A painted steel box beam, 300 mm high with 12 mm corner radii, carries racks in a paint shop. Four sacrificial patches on its front face are to take knocks and scrapes from loads that swing while a hoist brings them up. They sit 1,450 and 3,075 mm either side of the beam's middle, and nothing else stands within 100 mm of them on that face. The beam's wall is only 6 mm thick and must not be drilled. The yearly need is 72.

A patch that gets scraped should be at least as thick as the wall behind it and leave no edge to catch on. I take 8 mm S355 plate, the same kind of steel as a welded beam, so it can be welded on all round without a hole in the wall.

The flat part of the face is 300 − 2 × 12 = 276 mm high. At 250 mm the strap leaves 13 mm above and below for the weld, clear of the rounded corners. It is 100 mm wide. The corners have a 10 mm radius, so that the weld runs round them without a stop and nothing hooks on a point. The laser cuts the outline, tumbling breaks the edges, and the strap is painted after welding.

The model, in CadQuery:

```python
"""Wear strap."""

import cadquery as cq

FACE_H = 250  # of the plates that are welded on the bar's sides, between its rounded edges
WEAR_T = 8
STRAP_W = 100

length = STRAP_W
width = FACE_H
t = WEAR_T
corner = 10

result = (
    cq.Workplane("XY")
    .rect(length, width)
    .extrude(t)
    .edges("|Z")
    .fillet(corner)
)
```
